A wall cabinet has a hinged door next to each end panel. The door's foam needs an upright surface to close on, and the thin panel that bears the hinges needs stiffening.

Measure sideways from the end panel's inner face, and depth backward from the sealing plane.

- The foam is 15 mm wide, centred 51 mm from the panel.
- The door's side flange runs 1 to 3 mm from the panel and reaches 11 mm deep. It must swing free.
- The cabinet's top and bottom lips, in the sealing plane, are 780 mm apart.
- Behind each lip, a welded-in steel angle, 20 x 20 x 3 mm, runs from the panel to 64 mm out. One leg is flush with the lip's edge and closes the space behind it. The other leg's front lies 19 mm deep, and the stile is welded to it.
- An 11 kg door pulls the panel with about 80 N at its upper hinge.
- A wide mounting plate goes in from the front, so stay within 100 mm of the panel.
- Indoor use, dust kept out. 80 a year.

The stile has to be forward where the foam lands and set back where the door's flange dips in. A Z-shaped fold in 2 mm DC01 does both.

- **Front face:** it spans 36 to 63 mm from the panel. The 15 mm foam lies on its flat part, clear of the bend.
- **Gutter:** the web steps back, and the gutter's floor lies 17 mm deep. The door's flange ends 6 mm short of it.
- **Rear flange:** it runs out to the end panel and is stitch-welded there. The folded section stiffens the panel just behind the hinges.

The length is 779 mm, which leaves 0.5 mm at each lip and its angle so it drops in without fitting. The angles close the gutter's ends, which would otherwise open into the cabinet behind the lips. Seam sealer closes the 0.5 mm gaps and the spaces between stitches. Laser cutting and two bends need no special tool.

CAD program (CadQuery, mm):

```python
"""Cabinet stile.

x runs from the cabinet's middle to the end panel, whose inner face is at x = 798; y runs along the stile from its middle.
z points forward from the stile's back; the sealing plane is at z = 19.
"""

import cadquery as cq

WIDTH = 1600
CABINET_D, CABINET_H, CABINET_T, CABINET_LIP = 450, 840, 2, 30
SERVICE_FACE = CABINET_D - 8
GUTTER_X = 418
STILE_Y = (735, 761)
STILE_PLAY = 0.5
FOAM_SET = 3

SHELL_D, SHELL_L = SERVICE_FACE - CABINET_T - FOAM_SET, WIDTH - 2 * CABINET_T
STILE_L, STILE_FACE, STILE_BACK = CABINET_H - 2 * (CABINET_LIP + STILE_PLAY), SHELL_D - CABINET_T / 2 - GUTTER_X, CABINET_T / 2

edge, web = STILE_Y
half = CABINET_T / 2


def corners(*points):
    """Selects the edges along y whose middles are at the given (x, z) points."""
    (x1, z1), (x2, z2) = points
    return cq.selectors.NearestToPointSelector((x1, 0, z1)) + cq.selectors.NearestToPointSelector((x2, 0, z2))


stile = (
    cq.Workplane("XZ")
    .polyline(
        [
            (edge, STILE_FACE + half),
            (web + half, STILE_FACE + half),
            (web + half, STILE_BACK + half),
            (SHELL_L / 2, STILE_BACK + half),
            (SHELL_L / 2, STILE_BACK - half),
            (web - half, STILE_BACK - half),
            (web - half, STILE_FACE - half),
            (edge, STILE_FACE - half),
        ]
    )
    .close()
    .extrude(STILE_L / 2, both=True)
    # inside of the folds
    .edges(corners((web - half, STILE_FACE - half), (web + half, STILE_BACK + half)))
    .fillet(CABINET_T)
    # outside of the folds
    .edges(corners((web + half, STILE_FACE + half), (web - half, STILE_BACK - half)))
    .fillet(2 * CABINET_T)
)

result = stile
```
